A robot joint's sensor lead, a flex strip 1.4 × 0.1 mm with 250 mm to spare, must follow an output that turns ±178°, and this piece houses it under the drive board; 1,500 a year. Measured down from the board's underside, a turning tube, 12 mm outside and 10.4 mm inside, ends at 1.8 mm, with a notch that lets the strip out at 90° when the output is at zero, and the fixed cap has a recess 22.4 mm across with its floor at 3.2 mm and a 12.6 mm hole through to 4 mm. The board is 1.6 mm thick with two 1.6 mm holes at radius 9.4 mm, at 165 and 300°; the strip's fixed end must be held near 225°, and an 8 mm cable bundle enters through the cap's hole and must not catch on the turning tube.

The strip winds as a clock spring between tube and cup wall. With a 17.2 mm bore, 250 mm make 6.3 turns tight on the tube and 4.76 against the wall. The difference is about 555°, against the 356° needed. It is not centred: from the notch at 90° to the lug at 225° the strip makes 5.38 turns with the output at zero, which leaves about 220° toward the wall and 330° toward the tube, where 178° is needed each way. The wall's side sets the bore: at 16.6 mm the wall would stop the strip at 4.94 turns, after some 160°. A bore over 17.2 mm would run into the board's two holes. The cup is 19.2 mm across, and its lug, which reaches out to 10.7 mm from the axis, clears the wall of the cap's recess by nearly 0.5 mm.

A 0.8 mm floor runs 0.3 mm below the tube's end and leaves 2.1 mm of height for the 1.4 mm strip. Below it a 12.2 mm nose lines the cap's hole. Its 10 mm bore, smaller than the tube's and rounded at the mouth, leads the cables past the turning edge.

Two 1.4 mm pegs locate the cup in the board's holes, and it is bonded there. A lug at 225° has a 0.6 mm slot in line with the wall, where the strip's end is potted.

Pegs, slot and nose all draw along the axis, so a plain two-part mould could make the piece. At 1,500 a year it is sintered from PA12 powder instead, which needs no tool, with a 1 mm wall.

CAD program (CadQuery, mm):

```python
"""Lead cup. Holds the lead's coil against the drive board. Its mouth lines the cap's hole and guides the arm's cables into the turning tube.
z = 0 is the underside of the cup's floor, and z points to the board, whose underside lies at z = 2.9."""

from math import cos, radians, sin
import cadquery as cq

EDGE = 0.2
LEAD_IN = 0.3
BORE = 10
# The bore lets the output turn 220 degrees from zero before the lead lies tight against the wall.
LEAD_CUP_D, LEAD_CUP_BORE, LEAD_CUP_H, LEAD_CUP_FLOOR, GUIDE_D, GUIDE_H, GUIDE_ROUND = 19.2, 17.2, 2.9, 0.8, 12.2, 0.9, 0.5
PEGS = (165, 300)
PEG_R = 9.4
PEG_D = 1.4
PEG_H = 1.5
PEG_BOSS_D = 2.4
CLAMP_ANGLE, CLAMP_SIZE, CLAMP_SLOT_W = 225, (2.4, 5), 0.6  # the lead's fixed end is potted in a slot through this lug


def polar(radius, angle):
    """The point so far out at that angle."""
    a = radians(angle)
    return radius * cos(a), radius * sin(a)


cup = (
    cq.Workplane("XZ")
    .moveTo(GUIDE_D / 2 - EDGE, -GUIDE_H)
    .lineTo(GUIDE_D / 2, EDGE - GUIDE_H)
    .lineTo(GUIDE_D / 2, 0)
    .lineTo(LEAD_CUP_D / 2, 0)
    .lineTo(LEAD_CUP_D / 2, LEAD_CUP_H)
    .lineTo(LEAD_CUP_BORE / 2, LEAD_CUP_H)
    .lineTo(LEAD_CUP_BORE / 2, LEAD_CUP_FLOOR)
    .lineTo(BORE / 2 + EDGE, LEAD_CUP_FLOOR)
    .lineTo(BORE / 2, LEAD_CUP_FLOOR - EDGE)
    .lineTo(BORE / 2, GUIDE_ROUND - GUIDE_H)
    .tangentArcPoint((BORE / 2 + GUIDE_ROUND, -GUIDE_H), relative=False)
    .close()
    .revolve(360, (0, 0, 0), (0, 1, 0))
)

peg_points = [polar(PEG_R, a) for a in PEGS]
bosses = cq.Workplane("XY").pushPoints(peg_points).circle(PEG_BOSS_D / 2).extrude(LEAD_CUP_H)
pegs = (
    cq.Workplane("XY")
    .pushPoints(peg_points)
    .circle(PEG_D / 2)
    .extrude(LEAD_CUP_H + PEG_H)
    .faces(">Z")
    .edges()
    .chamfer(LEAD_IN)
)
cup = cup.union(bosses).union(pegs)

clamp_r = (LEAD_CUP_BORE - CLAMP_SLOT_W) / 2
lug = (
    cq.Workplane("XY", origin=(clamp_r, 0, 0))
    .box(*CLAMP_SIZE, LEAD_CUP_H, centered=(True, False, False))
    .rotate((0, 0, 0), (0, 0, 1), CLAMP_ANGLE)
)
slot = (
    cq.Workplane("XY", origin=(clamp_r, 0, LEAD_CUP_FLOOR))
    .box(CLAMP_SLOT_W, LEAD_CUP_D, LEAD_CUP_H, centered=(True, False, False))
    .rotate((0, 0, 0), (0, 0, 1), CLAMP_ANGLE)
)
bore = cq.Workplane("XY", origin=(0, 0, LEAD_CUP_FLOOR)).circle(LEAD_CUP_BORE / 2).extrude(LEAD_CUP_H)

result = cup.union(lug).cut(slot).cut(bore)
```
